This axle carries a die wheel in a crimper's jaw and is also the push button that frees the wheel. Heights run forward from the rear plate's outer face:

- rear plate, 0 to 4.76 mm
- wheel, 4.86 to 14.86 mm
- front plate, 14.96 to 19.72 mm

All three have 12.00 mm bores. Behind the rear plate, an index arm 4.76 mm thick with a 9 mm hole must be held fast to the axle. In front, a coil spring of 15.7 mm bore stands on the front plate; its far end must be held at 44.72 mm and pull the axle forward. A thumb pushes the axle back exactly 5.5 mm, against up to 21 N, to a firm stop.

The wheel loads it with 40 kN, shared by the two plates. It is fitted from the front, and someone has to hold it while the arm is tightened. It runs in grease. We build 10,000 a year.

The journal is 11.94 mm, a sliding fit in all three bores. With 20 kN at each plate it bends to about 20,000 × 5/167 = 600 MPa, so I use 42CrMo4 hardened through. It is turned from bar, ground on the journal and blackened.

The journal is 25.22 mm long, 5.5 mm more than the plates and wheel take up. The 13.9 mm step at its end then meets the front plate and stops the push. The step passes inside the spring, and its chamfer guides the coils aside.

Behind, an M8 stud 16 mm long takes the arm and a lock nut. Its root has a 0.5 mm radius, which the arm's 9 mm hole clears. Two flats, 12 mm apart, take a spanner before the spring goes on.

At the front a 9 mm groove for a standard E-clip holds a 1 mm seat washer on the spring. The last 2 mm is the button.

The model, in CadQuery:

```python
"""Die axle."""

from math import radians, tan
import cadquery as cq

AXLE_D = 12
PLAY = 0.06  # of each ground fit
LOOSE = 0.1  # on the diameter, between the button and the seat washer's bore
FLOAT = 0.2  # side play of what turns between the plates
LEAD, LEAD_ANGLE = 0.8, 30  # the cone that leads each ground shank into its bores
LEAD_STEP = LEAD * tan(radians(LEAD_ANGLE))
WHEEL_T = 10
PLATE_T = 4.76
GAP = WHEEL_T + FLOAT
JAW_FACE = GAP / 2 + PLATE_T
PUSH = 5.5  # draws the index pin 1 mm clear of the wheel
SEAT_BORE, SEAT_T = 14, 1  # DIN 988
BUTTON_D, BUTTON_H = SEAT_BORE - LOOSE, 2
FLATS_AF, FLATS_W, FLATS_UP = 12, 7, 2.5  # a spanner holds the axle here while its nut is tightened
GROOVE_D = 9
CLIP_T = 1.1
GROOVE_W = CLIP_T + 0.05
SPRING_FITTED = 25
STUD_D = 8
STUD_L = 16
STUD_ROOT_R = 0.5
JOURNAL_L = 2 * JAW_FACE + PUSH
GROOVE_Z = 2 * JAW_FACE + SPRING_FITTED + SEAT_T
AXLE_L = GROOVE_Z + GROOVE_W + BUTTON_H
CHAMFER = 0.6

shank_r = (AXLE_D - PLAY) / 2

axle = (
    cq.Workplane("XZ")
    .moveTo(0, -STUD_L)
    .lineTo(STUD_D / 2 - CHAMFER, -STUD_L)
    .lineTo(STUD_D / 2, CHAMFER - STUD_L)
    .lineTo(STUD_D / 2, -STUD_ROOT_R)
    .tangentArcPoint((STUD_ROOT_R, STUD_ROOT_R), relative=True)
    .lineTo(shank_r - LEAD_STEP, 0)
    .lineTo(shank_r, LEAD)
    .lineTo(shank_r, JOURNAL_L)
    # this shoulder ends the push; its chamfer noses the spring aside
    .lineTo(BUTTON_D / 2 - CHAMFER, JOURNAL_L)
    .lineTo(BUTTON_D / 2, JOURNAL_L + CHAMFER)
    .lineTo(BUTTON_D / 2, GROOVE_Z)
    .lineTo(GROOVE_D / 2, GROOVE_Z)
    .lineTo(GROOVE_D / 2, GROOVE_Z + GROOVE_W)
    .lineTo(BUTTON_D / 2, GROOVE_Z + GROOVE_W)
    .lineTo(BUTTON_D / 2, AXLE_L - CHAMFER)
    .lineTo(BUTTON_D / 2 - CHAMFER, AXLE_L)
    .lineTo(0, AXLE_L)
    .close()
    .revolve(360, (0, 0, 0), (0, 1, 0))
)

flats = (
    cq.Workplane("XY", origin=(0, 0, JOURNAL_L + FLATS_UP))
    .pushPoints([(0, -FLATS_AF), (0, FLATS_AF)])
    .rect(BUTTON_D, FLATS_AF)
    .extrude(FLATS_W)
)

result = axle.cut(flats)
```
